Where the outlet tube leaves a pool cleaner's body, a trim ring has to cover the joint and let trapped air and water through. It carries no load beyond handling. Distances are from the body's end face, along the tube.

The body is 35.3 mm in radius there, and has a neck 6 mm long with three barbs, 120° apart and each 14° wide. They reach 32.7 mm radius, with their catching edge 2.25 mm from the face; the neck's root is 32.2 mm, and 31.5 mm between the barbs. At the other end, 30 mm up, a smaller ring of the same plastic is to be joined on: it has a sleeve of 25.05 mm radius, 3 mm long, and a rim of 27 mm. A 40 mm tube runs through the middle. The ring goes on by hand, without tools, and lives in sun and chlorinated water. We make 30,000 a year.

As visible trim in the sun, the collar is ASA, injection moulded along its axis so that it needs no slides. Its outside starts flush with the body at 35.3 mm radius and curves in to 28 mm at the far end, 30 mm up.

Inside the mouth runs a bead 0.5 mm high, which snaps behind the three barbs. Between them the neck is relieved, so the ring can bow inward there while it spreads over the barbs. That makes it a job for hands. The bead's back slopes at 32°, and for that reason the ring also strips off its core.

Twenty-eight slots, 2.3 mm wide at the start, run out just short of the far end. They break through the 2.3 mm wall until about 21 mm up, and there let air and water pass. At the far end a rim 2.3 mm thick closes in to a bore of 25.1 mm radius, a close seat for the smaller ring's sleeve and its solvent weld. A shallow dimple marks each side.

The part in build123d (millimetres):

```python
"""Collar."""

import math
from functools import cache
from build123d import *

draft = 0.6
collar_outline = (219, 35.3, 74)
ring_wall = 2.3
ring_bead = 0.5
bead_long = 2.2
bead_ramp = 0.8  # the bead's back slopes 32 degrees, so that the ring spreads and strips off its core
barb_land = 0.6
slots, slot_wide, joint_chamfer = 28, 2.3, 0.4
dimple_d, dimple_deep, dimple_z = 2.4, 0.2, 4  # on each side of the collar
collar = (collar_outline, 221, 251, 7, 28.8, 25.1)


def slope(degrees):
    return math.tan(math.radians(degrees))


def polygon(points):
    with BuildSketch() as shape:
        with BuildLine():
            Polyline(points, close=True)
        make_face()
    return shape.sketch


def turned(points):
    """The solid of revolution about z of an outline in (r, z)."""
    with BuildPart() as part:
        with BuildSketch(Plane.YZ):
            add(polygon(points))
        revolve(axis=Axis.Z)
    return part.part


def radius(outline, s):
    crown_s, crown_r, arc = outline
    return crown_r - arc + math.sqrt(arc ** 2 - (s - crown_s) ** 2)


def ring_radius(ring, z):
    return radius(ring[0], ring[1] + math.copysign(z, ring[2] - ring[1]))


def seat_radius(ring):
    """A ring's bore just behind its snap bead."""
    return ring_radius(ring, bead_long + bead_ramp + barb_land) - ring_wall


def ring_shoulder(ring):
    """How far from a ring's joint its slots stop going through the wall."""
    return next(z / 2 for z in range(2 * abs(ring[2] - ring[1])) if ring_radius(ring, z / 2) - ring_wall < ring[4] + 0.6)


def ring_room(ring):
    """The hollow of a slotted ring, with its snap bead and its shoulder."""
    long, floor, bore = abs(ring[2] - ring[1]), ring[4], ring[5]
    seat, shoulder = seat_radius(ring), ring_shoulder(ring)
    step = max(floor - 1.3, bore)
    land = bead_long + bead_ramp + barb_land
    cone = [(ring_radius(ring, z) - ring_wall, z) for z in (land, (land + shoulder) / 2, shoulder)]
    end = [(step, shoulder), (step - 0.2, long - ring_wall), (bore + 0.05, long - ring_wall)] if step > bore + 1.5 else [(bore + 0.15, shoulder)]
    bead = [(seat - ring_bead + 0.6, 0), (seat - ring_bead, 0.8), (seat - ring_bead, bead_long), (seat, bead_long + bead_ramp)]
    return turned([(0, 0), *bead, *cone, *end, (bore, long), (0, long)])


def slotted_ring(ring):
    """A ring's outside, still solid."""
    long, start, floor = abs(ring[2] - ring[1]), ring[3], ring[4]
    with BuildPart() as part:
        with BuildSketch(Plane.YZ) as outline:
            with BuildLine():
                arc = ThreePointArc([(ring_radius(ring, z), z) for z in (0, long / 2, long)])
                Polyline(arc @ 1, (0, long), (0, 0), arc @ 0)
            make_face()
            corners = outline.vertices().filter_by(lambda v: v.X > 1).sort_by(Axis.Y)
            fillet(corners[-1], 1.2)
            chamfer(outline.vertices().filter_by(lambda v: v.X > 1).sort_by(Axis.Y)[0], joint_chamfer)
        revolve(axis=Axis.Z)
        with BuildPart(mode=Mode.PRIVATE) as slot:
            with BuildSketch(Plane((floor, 0, start), x_dir=(0, 1, 0), z_dir=(1, 0, slope(draft)))):
                with BuildLine():
                    half, open_half = slot_wide / 2, slot_wide / 2 + long * slope(draft)
                    ThreePointArc((-half, half), (0, 0), (half, half))
                    Polyline((half, half), (open_half, long), (-open_half, long), (-half, half))
                make_face()
            extrude(amount=10)
        with PolarLocations(0, slots, 180 / slots):
            add(slot.part, mode=Mode.SUBTRACT)
    return part.part


@cache
def make_collar():
    with BuildPart() as part:
        add(slotted_ring(collar))
        add(ring_room(collar), mode=Mode.SUBTRACT)
        dish_r = (dimple_d ** 2 / 4 + dimple_deep ** 2) / (2 * dimple_deep)
        with Locations(Pos(Z=dimple_z)):
            with PolarLocations(ring_radius(collar, dimple_z) + dish_r - dimple_deep, 2, 90):
                Sphere(dish_r, rotation=(0, 0, 45), mode=Mode.SUBTRACT)
    return part.part


result = make_collar()
```
